Shelf for the autopilot in a survey drone, 60 a year.

- The autopilot is 44 × 76 × 18 mm, weighs 75 g and stands on a soft pad of 44 × 76 mm.
- Four hexagon standoffs, 5.5 mm across flats, come down from a deck at 68 × 88 mm centres, symmetrical about the autopilot. Four more continue below to a power board; their M3 studs are 6 mm long and must pass through this shelf into the upper standoffs.
- Side walls stand 60 mm to each side of the centre.
- Power and signal cables up to 6 mm thick rise past the shelf on all sides.
- Flight loads reach 3 g. The air is dry, but may be damp in storage.

The shelf needs a flat seat for the pad, four clamped corners and as much open space round it as possible.

The middle is 48 × 76 mm, the pad's length and 2 mm more than its width on each side. Four ears, 11 mm wide, reach out to the standoffs, and each has a 3.4 mm hole. Between the ears the plate stops 24 mm from the centre, which leaves 36 mm to each side wall for cables. A full rectangle over the standoffs would close much of that.

I use 3 mm plywood, laser cut and varnished against damp. At 3 g the autopilot weighs only 0.075 × 29.4 = 2.2 N, so stiffness is ample. Of the 6 mm stud, 3 mm lies in the plate and 3 mm is left for the upper standoff's thread. The ears are twice as wide as the standoffs, so the clamping force stays clear of their edges.

The part in OpenSCAD (millimetres):

```openscad
// Avionics plate.

$fn = 96;

PLY = 3;
M3_CLEAR = 3.4;
STACK_HOLES = [68, 88];
AUTOPILOT = [44, 76];
ARM_WIDTH = 11;
eps = 0.01;

function grid(pitch_x, pitch_y) =
    [for (i = [1, -1], j = [1, -1]) [i * pitch_x / 2, j * pitch_y / 2]];

module rounded_rectangle(size, r) {
    offset(r = r)
        square([size[0] - 2 * r, size[1] - 2 * r], center = true);
}

module slot(start, end, width) {
    hull()
        for (p = [start, end])
            translate(p)
                circle(d = width);
}

module plate() {
    difference() {
        linear_extrude(height = PLY)
            union() {
                rounded_rectangle([AUTOPILOT[0] + 4, AUTOPILOT[1]], 3);
                for (p = grid(STACK_HOLES[0], STACK_HOLES[1]))
                    slot([p[0] * 0.5, p[1] * 0.7], p, ARM_WIDTH);
            }

        for (p = grid(STACK_HOLES[0], STACK_HOLES[1]))
            translate([p[0], p[1], -eps])
                cylinder(h = PLY + 2 * eps, d = M3_CLEAR);
    }
}

plate();
```
